Job: keep water jets and dust out of an actuator where its hexagonal rod leaves the body. Datum: the front of the wiper's pocket.

- Rod: hard chrome, greased, 38 mm across flats, 42.6 mm over its rounded corners, sliding 152.4 mm at up to 583 mm/s.
- Pocket: hexagon 46 mm across flats, corners R5, 4 mm deep. Its front lip has a 38.6 mm hexagonal opening; a hard liner with a 38.15 mm hexagonal bore closes it behind.
- Fast strokes draw about 0.1 bar of suction inside the body, so air presses in from the front.
- The wiper must seal round its outside too, and must follow the rod's play of up to 0.16 mm: 0.11 in the liner, after 0.04 of chrome, and 0.05 between the liner and its seat.
- IP65.
- It is a wear part: 600 a year for new actuators, and spares.

Two seals are needed, one that stays still and one that moves, so I separate them in a single polyurethane moulding. TPU resists wear and takes a thin lip on six flats and six corners, which would be slow to cut.

The outer rim is 1.4 mm wide and 4.5 mm thick. The 4 mm pocket squeezes it by 0.5 mm and seals the outside. The lip and its 1 mm web are 0.6 mm shorter at each end, so the squeeze doesn't clamp them.

The lip is 0.8 mm thick at its front edge and 1.1 mm at the web. The edge is 37.3 mm across flats, so it grips each of the rod's flats by 0.35 mm. It touches on a 0.4 mm land and opens to 39.2 mm behind, which keeps friction low. A groove between lip and rim faces forward. Water or air from outside enters it and presses the lip onto the rod.

CAD program (FreeCAD, mm):

```python
"""Wiper. A thin lip runs forward from a web and leans in onto the rod; the groove round it lets it flex, and water or a draught from outside presses it onto the rod. z = 0 is the wiper's front, and z runs to the rear."""

import math

import FreeCAD as App
import Part
from FreeCAD import Vector

OPENING_R = 3
WIPER_AF = 46
LINER_R = 5
WIPER_T = 4.5
WIPER_RIM_AF = 43.2
WIPER_GRIP, WIPER_LAND, WIPER_LIP_T, WIPER_WEB, WIPER_HEEL_AF, WIPER_FREE = 0.7, 0.4, 0.8, 1, 39.2, 0.6  # lip and web stand free at both ends
TUBE_AF = 38


def polar(radius, angle):
    return Vector(radius * math.cos(math.radians(angle)), radius * math.sin(math.radians(angle)), 0)


def hexagon(across_flats, radius, z=0):
    """A hexagon with round corners and a flat on top."""
    to_centre = (across_flats / 2 - radius) / math.cos(math.radians(30))
    corners = []
    for angle in range(0, 360, 60):
        centre = polar(to_centre, angle) + Vector(0, 0, z)
        corners.append([centre + polar(radius, angle + turn) for turn in (-30, 0, 30)])
    edges = []
    for i, corner in enumerate(corners):
        following = corners[(i + 1) % 6]
        edges.append(Part.Arc(*corner).toShape())
        edges.append(Part.LineSegment(corner[2], following[0]).toShape())
    return Part.Wire(edges)


def extrude(wire, height):
    return Part.Face(wire).extrude(Vector(0, 0, height))


WIPER_LIP_AF = TUBE_AF - WIPER_GRIP


def wiper_line(across_flats, z):
    """A line round the wiper, parallel to the edge of its lip."""
    return hexagon(across_flats, OPENING_R + (across_flats - WIPER_LIP_AF) / 2, z)


tip, heel = WIPER_FREE, WIPER_T - WIPER_FREE
floor, back = heel - WIPER_WEB, WIPER_LIP_AF + 2 * WIPER_LIP_T
lip = Part.makeLoft([wiper_line(back, tip), wiper_line(WIPER_HEEL_AF + 2 * WIPER_LIP_T, floor)], True, True)

wiper = extrude(hexagon(WIPER_AF, LINER_R), WIPER_T)
wiper = wiper.cut(extrude(wiper_line(WIPER_RIM_AF, 0), floor))
wiper = wiper.cut(extrude(wiper_line(WIPER_RIM_AF, heel), WIPER_FREE))
wiper = wiper.fuse(lip)
wiper = wiper.cut(extrude(wiper_line(WIPER_LIP_AF, 0), WIPER_T))
wiper = wiper.cut(Part.makeLoft([wiper_line(WIPER_LIP_AF, tip + WIPER_LAND), wiper_line(WIPER_HEEL_AF, heel)], True, True))

result = wiper
Part.show(result)
```
